- Job: the middle of a servo motor's frame. It grips the stator, carries off its heat (about 100 W in all) and joins the front flange to the rear housing, 94 mm apart.
- Datum: front end, rearward positive; angles seen from the rear.
- Stator stack: 62.12 ± 0.042 mm across, from 16.5 to 79.5, to be held by shrinkage and located endways. A lug 4 mm wide reaches radius 32.5 at 90°.
- Winding ends: 59.8 mm across in front, from 7.8; a 61.4 mm board behind.
- Flange: 58 h6 spigot, 2.8 long, with a 57 mm plate behind it that ends at 5. Rear housing: 62 h6 spigot, 3 long.
- At radius 35: four M4 screws from the flange end here, reaching 11.5 deep, at 30° and every 90°; four more pass through at 60° and every 90°.
- Dowels of 2.5 mm at both ends, radius 34, 70°.
- M6 heads, 10 mm across, stand on a 58 mm square outside and need room for a key.
- Torque 7.2 N m. Yearly need: 4,000.

The M6 heads claim the corners and the stack claims a 62 mm bore, so the outside is a 70 mm cross with arms 43 wide. That section is constant, which suits an extrusion sawn to length. A sharp inner corner would lie at radius 30.4, inside the bore; R6 leaves a web of 1.9 mm.

The tightest shrink fit is 0.17 mm. Over 62 mm and at 69 GPa that is 190 MPa on average, and more in the webs, so I choose 6061-T6.

The bores step down from rear to front, 62, 60.4 and 58, so one chucking cuts them all on one axis. The step at 16.5 is the stack's stop. The extruded groove is 4.3 wide, reaches radius 32.8 and leaves 2.2 mm of wall; its mouth flares to clear the fillets at the lug's root. Four M4 threads run 13 deep, and four 4.5 mm holes pass the long screws.

The model, in FreeCAD:

```python
"""Housing."""

import math
import FreeCAD as App
import Part
from FreeCAD import Vector

SIDE = 70
RIB_W = 43  # each of the four flats, between the corner reliefs
RIB_R = 3
RELIEF_R = 6
LEAD_IN = 0.5
EDGE = 0.3
M4_CLEAR = 4.5
M4_CORE = 3.3
DIAGONALS = (45, 135, 225, 315)
FLANGE_T = 18
SCREW_PCD = 70
SHORT_SCREW_ANGLES = [a - 15 for a in DIAGONALS]
TIE_SCREW_ANGLES = [a + 15 for a in DIAGONALS]
DOWEL_L = 8
DOWEL_TIGHT = 2.48
DOWEL_R, DOWEL_ANGLE = 34, 70
HOUSING_L = 94
HOUSING_BORE, END_TURN_ROOM_D, FRONT_BORE_L = 58, 60.4, 5
HOUSING_THREAD = 13
GROOVE_FLARE = 30
STACK_Z = 34.5
STATOR_D = 62
STATOR_KEY_W, STATOR_KEY_H, STATOR_KEY_R, STATOR_KEY_PLAY = 4, 1.5, 0.5, 0.3  # a lug on every sheet, in a groove of the housing, clocks the stack and locks it against turning
YOKE_R = 27.6
SLOT_CORNER = 0.3


def tan(degrees):
    return math.tan(math.radians(degrees))


def polar(r, degrees):
    return r * math.cos(math.radians(degrees)), r * math.sin(math.radians(degrees))


def on_circle(r, angles, z=0):
    return [Vector(*polar(r, a), z) for a in angles]


def half_section(*points):
    """Half the section of a round piece, from (diameter, z) corners."""
    corners = [Vector(d / 2, 0, z) for d, z in points]
    return Part.Face(Part.makePolygon(corners + corners[:1]))


def line(a, b):
    return Part.LineSegment(Vector(*a), Vector(*b)).toShape()


def corner_arc(a, b, centre, r, degrees):
    """A rounded corner from a to b, its middle seen from the centre at the given angle."""
    dx, dy = polar(r, degrees)
    return Part.Arc(Vector(*a), Vector(centre[0] + dx, centre[1] + dy, 0), Vector(*b)).toShape()


def cross_section(side, rib):
    """The body's outline: a square with its corners relieved for the mounting screws."""
    s, w = side / 2, rib / 2
    quarter = [
        line((s, RIB_R - w, 0), (s, w - RIB_R, 0)),
        corner_arc((s, w - RIB_R, 0), (s - RIB_R, w, 0), (s - RIB_R, w - RIB_R), RIB_R, 45),
        line((s - RIB_R, w, 0), (w + RELIEF_R, w, 0)),
        corner_arc((w + RELIEF_R, w, 0), (w, w + RELIEF_R, 0), (w + RELIEF_R, w + RELIEF_R), RELIEF_R, 225),
        line((w, w + RELIEF_R, 0), (w, s - RIB_R, 0)),
        corner_arc((w, s - RIB_R, 0), (w - RIB_R, s, 0), (w - RIB_R, s - RIB_R), RIB_R, 45),
    ]
    edges = [e.rotated(Vector(0, 0, 0), Vector(0, 0, 1), a) for a in (0, 90, 180, 270) for e in quarter]
    return Part.Face(Part.Wire(edges))


STACK_SEAT = STACK_Z - FLANGE_T
HOUSING_BORES = [(STATOR_D + 2 * LEAD_IN, HOUSING_L), (STATOR_D, HOUSING_L - LEAD_IN), (STATOR_D, STACK_SEAT), (END_TURN_ROOM_D, STACK_SEAT),
                 (END_TURN_ROOM_D, FRONT_BORE_L), (HOUSING_BORE, FRONT_BORE_L), (HOUSING_BORE, LEAD_IN), (HOUSING_BORE + 2 * LEAD_IN, 0)]


def stator_groove():
    """It is extruded with the housing; its mouth flares to clear the fillets at the lug's root."""
    flare_r = STATOR_D / 2 + SLOT_CORNER
    depth = flare_r - YOKE_R
    w = (STATOR_KEY_W + STATOR_KEY_PLAY) / 2
    mouth = w + depth * tan(GROOVE_FLARE)
    top = STATOR_D / 2 + STATOR_KEY_H + STATOR_KEY_PLAY
    r = STATOR_KEY_R + STATOR_KEY_PLAY
    return Part.Face(Part.Wire([
        line((-mouth, YOKE_R, 0), (mouth, YOKE_R, 0)),
        line((mouth, YOKE_R, 0), (w, flare_r, 0)),
        line((w, flare_r, 0), (w, top - r, 0)),
        corner_arc((w, top - r, 0), (w - r, top, 0), (w - r, top - r), r, 45),
        line((w - r, top, 0), (r - w, top, 0)),
        corner_arc((r - w, top, 0), (-w, top - r, 0), (r - w, top - r), r, 135),
        line((-w, top - r, 0), (-w, flare_r, 0)),
        line((-w, flare_r, 0), (-mouth, YOKE_R, 0)),
    ]))


housing = cross_section(SIDE, RIB_W).extrude(Vector(0, 0, HOUSING_L))
seams = [e for e in housing.Edges if min(abs(e.CenterOfMass.z), abs(e.CenterOfMass.z - HOUSING_L)) < 0.001]
housing = housing.makeChamfer(EDGE, seams)  # the two seams
bores = half_section((0, HOUSING_L), *HOUSING_BORES, (0, 0))
housing = housing.cut(bores.revolve(Vector(0, 0, 0), Vector(0, 0, 1), 360))
housing = housing.cut(stator_groove().extrude(Vector(0, 0, HOUSING_L)))
for p in on_circle(SCREW_PCD / 2, TIE_SCREW_ANGLES):
    housing = housing.cut(Part.makeCylinder(M4_CLEAR / 2, HOUSING_L, p))
for p in on_circle(SCREW_PCD / 2, SHORT_SCREW_ANGLES):
    housing = housing.cut(Part.makeCylinder(M4_CORE / 2, HOUSING_L, p))
    housing = housing.cut(Part.makeCylinder(2, HOUSING_THREAD, p))  # M4
for z in (0, HOUSING_L - DOWEL_L / 2):
    housing = housing.cut(Part.makeCylinder(DOWEL_TIGHT / 2, DOWEL_L / 2, Vector(*polar(DOWEL_R, DOWEL_ANGLE), z)))

result = housing.removeSplitter()
Part.show(result)
```
